We need the fixed half of a hinge that carries a lamp arm on an underwater vehicle. It sits on an upright post of 316 tube, 18 mm outside; take the post's axis as datum. The arm ends in a plastic fork that grips your part from above and below. The fork's gap is 15.1 mm, and an M6 bolt parallel to the post squeezes it. Seen from the bolt, the gap's floor lies 14 mm outward, and the cheeks reach 10 mm back toward the post and 18.5 mm to each side. The crew swing the arm by hand; give them at least 45° each way before the cheeks meet the post. The arm slips before it puts more than 6 N m on the bolt. It lives in sea water and is never painted. We make 80 a year.

The post decides the material: 316, welded on. The fork squeezes two faces, so these must be flat and parallel to within the 0.1 mm of play. I mill the lug 15 mm thick.

The bolt's place follows from the swing. At 29 mm from the post's axis, the cheek's corner meets the post at 52°, a little past the 45° asked. The outer end is a 12 mm radius round the bolt, which clears the gap's floor by 2 mm at every angle. The hole is 6.2 mm, so the bolt locates the fork closely.

The lug is 24 mm wide, more than the post, and its root is cut to the post's 9 mm radius. Two short horns therefore reach round the tube and lengthen the weld. The root's upper and lower edges have a 2 mm bevel. On square edges the weld would stand on the faces that the cheeks sweep: a 3 mm fillet stops them at 41°, 4° short of the swing asked. In the bevel the weld is dressed flush with the faces, which keeps the 52°. Strength is no issue: 6 N m across the hole's section, 17.8 × 15 mm, gives 9 MPa.

The model, in build123d:

```python
"""Arm lug."""

import math
from build123d import *

DOWN = (0, 0, -1)
UPPER_RING = (312, 372, 100)
LOWER_RING = (288, 360, 90)
SIDE_POST_X = 337
SIDE_POST = (18, SIDE_POST_X - LOWER_RING[0], SIDE_POST_X - UPPER_RING[0], 50, 30, 7)
LUG_W, LUG_T, LUG_ROOT, LUG_REACH = 24, 15, 4, 29
LUG_BEVEL = 2  # on the root's upper and lower edges: the weld lies in it, dressed flush with the faces


def hole(at, along, d, depth, **more):
    return dict(at=tuple(at), along=tuple(along), d=d, depth=depth, **more)


def drilled(holes):
    """What drills, taps and countersinks take away; a thread stands at its major diameter."""
    cutters = []
    for h in holes:
        r, depth = h.get("ream", h["d"]) / 2, h["depth"]
        rim = [(r, -0.01)]
        if "tap" in h:
            rim = [(h["tap"] / 2, -0.01), (h["tap"] / 2, h["tap_depth"]), (r, h["tap_depth"])]
        if "countersink" in h:
            rim = [(h["countersink"] / 2 + 0.01, -0.01), (r, h["countersink"] / 2 - r)]
        tip = r / math.tan(math.radians(h.get("angle", 118) / 2))
        with BuildPart() as cutter:
            with BuildSketch(Plane.XZ):
                Polygon((0, -0.01), *rim, (r, depth), (0, depth + round(tip, 6)), align=None)
            revolve(axis=Axis.Z)
        cutters.append(Location(Plane(h["at"], z_dir=h["along"])) * cutter.part)
    return cutters


LUG_HOLES = [hole((LUG_REACH, 0, LUG_T / 2), DOWN, 6.2, LUG_T + 1)]


def lug_outline():
    with BuildSketch() as plan:
        with Locations((LUG_ROOT, 0)):
            Rectangle(LUG_REACH - LUG_ROOT, LUG_W, align=(Align.MIN, Align.CENTER))
        with Locations((LUG_REACH, 0)):
            Circle(LUG_W / 2)
        Circle(SIDE_POST[0] / 2, mode=Mode.SUBTRACT)
    return plan.sketch


with BuildPart() as lug:
    extrude(lug_outline(), LUG_T / 2, both=True)
    with Locations(Pos(0, 0, LUG_T / 2), Pos(0, 0, -LUG_T / 2) * Rot(180, 0, 0)):
        Cone(SIDE_POST[0] / 2 - LUG_BEVEL, SIDE_POST[0] / 2 + LUG_BEVEL, 2 * LUG_BEVEL, align=(Align.CENTER, Align.CENTER, Align.MAX), mode=Mode.SUBTRACT)
    add(drilled(LUG_HOLES), mode=Mode.SUBTRACT)

result = lug.part
```
